- A vertical post at the rear of a barbell rack; spare plates are stacked round it.
- Datum: the axis of the level floor tube it stands in, 76 mm outside with a 1.6 mm wall.
- It enters through a 26 mm hole in the top wall. An M10 bolt through the bottom wall pulls on a threaded plug, 19.6 mm across, welded into the post's lower end. The plug stands 6 mm out and rests on the bottom wall's inside.
- A loose sleeve turns on the post in bushes of 25.5 mm bore; its top is 244 mm above the datum.
- Above the sleeve a spring clip made for 25 mm needs 15 mm of height and room for fingers.
- The top takes a push-in cap for 25 mm tube with 1 to 2.5 mm walls.
- Load: a plate knocks it sideways with 200 N at the sleeve's top.
- 4,000 a year, indoors.

Bushes, clip and cap all call for 25 mm, so the post is a tube of that size. The knock acts 206 mm above the floor tube: 200 × 206 = 41 N·m. A 2.5 mm wall gives 906 mm³ and 45 MPa, far below yield in S355. It also gives a 20 mm bore, which takes the 19.6 mm plug with room for the weld.

The lower end stops 30.4 mm below the datum, 6 mm short of the bottom wall, so the plug and not the tube's edge takes the bolt's pull. The top wall's hole then steadies the post against tilting.

The upper end is 305 mm above the datum. That leaves 61 mm over the sleeve for the clip and a hand. The piece is only sawn to 335.4 mm, fitted with its plug and powder coated.

The model, in CadQuery:

```python
"""Peg. z = 0 is the floor; the datum, the floor tube's axis, is at z = 55."""

import cadquery as cq

TUBE_D = 76
TUBE_R = TUBE_D / 2
FOOT_T = 1.6
FOOT_BORE_R = TUBE_R - FOOT_T
FOOT_Z = 55
ROD_D = 25
ROD_T = 2.5
PEG_TOP = 360
PLUG_PROUD = 6
ROD_BOTTOM = FOOT_Z - FOOT_BORE_R + PLUG_PROUD

result = (
    cq.Workplane("XY", origin=(0, 0, ROD_BOTTOM))
    .circle(ROD_D / 2)
    .circle(ROD_D / 2 - ROD_T)
    .extrude(PEG_TOP - ROD_BOTTOM)
)
```
